Thin plastic wing skins, bonded on afterwards, need support between the ribs so that they can't buckle under 1.3 kPa of air pressure. The wing here has a constant aerofoil, 222 mm in chord and 33 mm thick, with skins of 1.2 mm. Eight bays need filling, and their clear lengths along the span run from 127 to 134 mm. Taking the leading edge and chord line as datum, a 25.4 mm spar runs through each bay 52 mm aft and 2.2 mm up, and a 9.5 mm rear spar 172 mm aft. Cables lie between 71 and 123 mm aft, up to 5.5 mm above the chord line. Spars and cables are already in place when the supports go in from above. The yearly need is 480.

One block should serve all eight bays, so I make it 126 mm long: it drops into the shortest bay with 0.5 mm at each end. Rigid foam is light and bonds to both skins. It is routed from board, from both sides.

Because the block goes in from above, every recess is open below. The spar's groove is 25.6 mm wide with a round top, which leaves about 2.5 mm of foam over the tube. The cable channel runs from 70 to 125 mm aft, and its roof is 8 mm above the chord line, clear of the leads.

The foam starts 9 mm behind the leading edge. It ends 164 mm aft, about 3 mm before the rear spar, so that tube needs no groove. The outer faces leave 0.18 mm for glue under each skin.

The part in FreeCAD (millimetres):

```python
"""Centre core."""

import math
import FreeCAD as App
import Part
from FreeCAD import Vector

BOND = 0.18  # bond line between a shell and what stands in it
SEAM = 0.08  # each shell stops this far short of a seam
SKIN = 1.2
CAMBER = 0.015
ROOT = (0, 222, 33)
SPAR_X = -52
SPAR_Z = 2.2
SPAR_D = 25.4
CORE_NOSE, CHANNEL_TOP = 0.04, 8  # share of the chord; height of the channel, which is open below
CENTRE_CORE_L = 126
CENTRE_CORE_END = 0.74
CENTRE_CHANNEL = (-125, -70)


def curve(points):
    spline = Part.BSplineCurve()
    spline.interpolate(Points=points, Parameters=[float(k) for k in range(len(points))])
    return spline.toShape()


def foil(section, s, camber=CAMBER, edge=SKIN + SEAM):
    """A point of a four-digit aerofoil: s runs from -1 at the trailing edge below, round the nose, to 1 above."""
    nose, chord, thick = section
    u = s * s
    half = 5 * thick * (0.2969 * abs(s) - 0.126 * u - 0.3516 * u ** 2 + 0.2843 * u ** 3 - 0.1036 * u ** 4) + edge * u
    return Vector(nose - u * chord, 0, math.copysign(half, s) + 4 * camber * chord * u * (1 - u))


def foil_run(section, s0, s1, inset=0.0, count=24):
    points = []
    for k in range(count + 1):
        s = s0 + (s1 - s0) * k / count
        along = foil(section, s + 1e-4) - foil(section, s - 1e-4)
        along.normalize()
        points.append(foil(section, s) - Vector(along.z, 0, -along.x) * inset)
    return points


def wing_core():
    """It drops onto the spar and the cables from above."""
    nose, chord, thick = ROOT
    y0 = -CENTRE_CORE_L / 2
    along_y = Vector(0, CENTRE_CORE_L, 0)

    points = foil_run(ROOT, -0.97, 0.97, SKIN + BOND, 48)
    profile = Part.Face(Part.Wire([curve(points), Part.makeLine(points[-1], points[0])]))
    core = profile.translated(Vector(0, y0, 0)).extrude(along_y)

    x_end, x_nose = nose - CENTRE_CORE_END * chord, nose - CORE_NOSE * chord
    core = core.common(Part.makeBox(x_nose - x_end, CENTRE_CORE_L, 2 * thick, Vector(x_end, y0, -thick)))

    groove = SPAR_D + 0.2
    r = groove / 2
    left, right = Vector(SPAR_X - r, y0, SPAR_Z), Vector(SPAR_X + r, y0, SPAR_Z)
    down = Vector(0, 0, -groove)
    arch = Part.Arc(left, Vector(SPAR_X, y0, SPAR_Z + r), right).toShape()
    sides = Part.makePolygon([right, right + down, left + down, left])
    spar_groove = Part.Face(Part.Wire([arch] + sides.Edges)).extrude(along_y)

    x0, x1 = CENTRE_CHANNEL
    channel = Part.makeBox(x1 - x0, CENTRE_CORE_L, thick, Vector(x0, y0, CHANNEL_TOP - thick))
    return core.cut(spar_groove).cut(channel)


result = wing_core()
Part.show(result)
```
